Eleven battery cells are pressed together between two end plates by two steel hoops. Each hoop is a bent strip whose ends meet in the middle of one end plate. This piece joins them.

- The strip is 16 mm wide and 0.8 mm thick, of stainless steel 304, and lies flat on the plate.
- The plate is 150 mm long between the hoop's corners.
- Swollen cells push the plates apart with 5 kN, shared by the two hoops, each with two runs.
- Each hoop is closed on a gauge, which sets its length, and then pushed over the stack while a press holds it.
- A housing wall stands 2.6 mm outside the strip.
- 100,000 a year.

Each run of strip pulls with 5,000 / 4 = 1,250 N, and the joint has to pass that on. Overlapping the strip's own ends would lift one of them off the plate by 0.8 mm. A separate piece laid over the butt joint keeps both flat.

I give it the strip's own section, 16 × 0.8 mm, so it is stressed like the strip: 1,250 / 12.8 = 98 MPa. It leaves 1.8 mm to the housing wall. A length of 60 mm puts 30 mm on each end, enough for six spot welds, which carry about 210 N each. As no holes or hooks fix the position, the ends can be welded wherever the gauge sets them.

The same 304 steel welds to the strip without a change of alloy. The piece is blanked from strip with 2 mm corner radii and deburred, so that no edge cuts a wire or a hand.

CAD program (CadQuery, mm):

```python
"""Strap splice. It closes the hoop on a gauge, with six spot welds on each end."""

import cadquery as cq

STRAP_W = 16
STRAP_T = 0.8
PLATE_R = 2
SPLICE_L = 60  # it lies on an end plate

result = (
    cq.Workplane("XY")
    .rect(SPLICE_L, STRAP_W)
    .extrude(STRAP_T)
    .edges("|Z")
    .fillet(PLATE_R)
)
```
